- Function: gives the elbow motor's belt pinion a second bearing at its free end.
- Datum: the pinion's end face. The pinion's 8 mm bore is free for 10.4 mm behind it; then comes the motor's shaft.
- In front, a 688 bearing sits from 1.5 to 6.5 mm: 8 mm bore, inner ring 10.6 mm across.
- That bearing is fixed in a cheek, which is pushed on by hand at assembly and must come off again. In the pinion the part must stay put.
- Load: 150 N across the axis at the bearing, from the belt's pull. It keeps its direction while the part turns with the pinion.
- Dry, indoors, 100 a year.

One end must never move and the other must slide by hand, so a plain pin of one diameter won't do. This one has two seats a few hundredths apart: 8.03 mm for the press into the pinion and 7.99 mm for a light push fit in the bearing.

The pressed end is 9.5 mm long and stops 0.9 mm short of the motor's shaft. A collar 10 mm across and 1 mm thick sets the depth. It ends 0.5 mm before the bearing, and if it ever touches, it meets only the inner ring.

The journal is 5.5 mm long and reaches the bearing's far face. At the pinion's mouth the load has a lever of 4 mm: 150 × 4 / 50 mm³ = 12 MPa, very little for steel.

The push fit has a weak spot: as the load keeps its direction while the pin turns, the inner ring creeps round the journal. With 0.01 mm of play that is π × 0.01 = 0.03 mm a turn. A tight fit would stop it, but then the cheek wouldn't go on and off by hand. The elbow's whole travel is only about 3 turns of the pinion, so the creep is slow; a film of grease on the journal at assembly keeps the wear small.

The pin is turned from 10 mm stainless 303 bar, whose own diameter serves as the collar. Both seats are cut in one chucking, so the journal runs true with the pinion.

CAD program (build123d, mm):

```python
"""Pinion pin. Its journal is a light push fit in the 688 bearing, so the cheek goes on by hand.

The tip of the pressed end lies on z = 0, and the pinion's end face at z = 9.5; the journal points to +z.
"""

from build123d import *

LEAD_IN = 0.5  # chamfer on shafts and seats
PINION_PIN = [(8.03, 9.5), (10, 1), (7.99, 5.5)]  # pressed into the elbow's pinion, its collar, its journal


def length(steps):
    return sum(step for _, step in steps)


def shaft_outline(steps, edge=LEAD_IN):
    """(radius, z) along a stepped shaft; only its two ends are chamfered."""
    radii, points, z = [0, *(d / 2 for d, _ in steps), 0], [], 0
    for k, (d, step) in enumerate(steps):
        r = d / 2
        start, end = (edge if r - other > 1.5 * edge and not other else 0 for other in (radii[k], radii[k + 2]))
        points += [(r - start, z), (r, z + start)][not start:] + [(r, z + step - end), (r - end, z + step)][:1 + bool(end)]
        z += step
    return points


def turn(steps, bore=0, edge=LEAD_IN):
    """Revolves a stepped shaft about z; a bore, if one is given, runs through and is chamfered. This pin is solid."""
    r, top = bore / 2, length(steps)
    inside = [(r + edge, top), (r, top - edge), (r, edge), (r + edge, 0)] if bore else [(0, top), (0, 0)]
    with BuildSketch(Plane.XZ, mode=Mode.PRIVATE) as half:
        Polygon(*shaft_outline(steps, edge), *inside, align=None)
    revolve(half.sketch, Axis.Z)


with BuildPart() as pin:
    turn(PINION_PIN)

result = pin.part
```
